This flange bolts a small water turbine to the site's shut-off valve.

Measure from the valve's joint face, on the horizontal inlet axis.

1. The valve is DN300 with PN10 drilling: twelve 22 mm holes on a 400 mm circle, one of them at the top.
2. The turbine's inlet pipe is welded steel, 312.7 mm outside and 300 mm inside. It ends 5 mm behind the joint face.
3. Net head is at most 6 m, but penstock surges reach 1.3 bar and every case is proved at 1.5 bar. Over a 313 mm opening that pushes with 11.5 kN.
4. Bolts are M20 with 37 mm washers, tightened from behind by a local fitter.
5. The hut is damp and its roof drips.
6. We need 100 flanges a year.

The valve has PN10 drilling, but the duty is only 1.5 bar, so I keep the bolt pattern and the 445 mm outside diameter and make the plate thinner. At 14 mm, the 11.5 kN acts on a 43.5 mm lever between bolt circle and pipe, which bends the plate to about 16 MPa. It must not be taken for a full PN10 flange. The bolts bend it far more than the water does. At 150 N m, which M20 bolts often get, the twelve pull with 450 kN on a 25 mm lever to the middle of a ring gasket. That would be 350 MPa, and S235 yields at 235. At 40 N m they pull with 120 kN, which makes 93 MPa, or about 110 with the water, and leaves 108 kN on the gasket. So the joint gets a 3 mm soft rubber gasket and 40 N m, and a tag on the flange must tell the fitter so. The model still has no such tag.

The pipe has to slide into the bore, and a welded pipe can be a millimetre or more out of round. A bore of 312.9 mm, only 0.2 mm wider than the pipe, would jam on it, so I make it 315 mm and set the collar out with it. That leaves 1.15 mm all round a centred pipe, which the welds can bridge. The pipe stops 5 mm short of the face, so the inner weld sits in that step and stays clear of the gasket. Behind the plate I turn a 9 mm collar that thins to 1.5 mm through an 8 mm radius. This moves the outer weld away from the corner where the plate bends most. An M20 washer still clears the radius by 14 mm.

The blank is S235, plasma cut and then turned, because collar and face belong to one axis. Holes are drilled in a jig, and their mouths and the bore's are chamfered 0.5 mm.

The part in CadQuery (millimetres):

```python
"""Inlet flange. Drilled to EN 1092-1 DN300 PN10. The blend to the pipe is turned on it.
Z is the inlet axis and points to the valve. Z = 0 is the back of the plate; the joint face is at Z = 14"""

import cadquery as cq

PLATE_6 = 6.35
WELD_GAP = 1.15  # all round the pipe, which is never quite round
EDGE_BREAK = 0.5
INLET_R = 150 + PLATE_6
FLANGE_D = 445
FLANGE_T = 14
FLANGE_CIRCLE = 400
FLANGE_HOLE = 22
FLANGE_HOLES = 12
FLANGE_BLEND = 8
RIM_CHAMFER = 1.5

bore = INLET_R + WELD_GAP
neck = bore + 1.5
rim = FLANGE_D / 2

flange = (
    cq.Workplane("XZ")
    .moveTo(bore, -FLANGE_BLEND - 1)
    .lineTo(neck - EDGE_BREAK, -FLANGE_BLEND - 1)
    .lineTo(neck, -FLANGE_BLEND - 1 + EDGE_BREAK)
    .lineTo(neck, -FLANGE_BLEND)
    .tangentArcPoint((neck + FLANGE_BLEND, 0), relative=False)
    .lineTo(rim - RIM_CHAMFER, 0)
    .lineTo(rim, RIM_CHAMFER)
    .lineTo(rim, FLANGE_T - RIM_CHAMFER)
    .lineTo(rim - RIM_CHAMFER, FLANGE_T)
    .lineTo(bore + EDGE_BREAK, FLANGE_T)
    .lineTo(bore, FLANGE_T - EDGE_BREAK)
    .close()
    .revolve(360, (0, 0), (0, 1))
)

# Through holes with both mouths broken
flange = (
    flange.faces(">Z")
    .workplane(origin=(0, 0, 0))
    .polarArray(FLANGE_CIRCLE / 2, 0, 360, FLANGE_HOLES)
    .hole(FLANGE_HOLE)
    .faces("|Z")
    .edges(cq.selectors.RadiusNthSelector(0))
    .chamfer(EDGE_BREAK)
)

result = flange
```
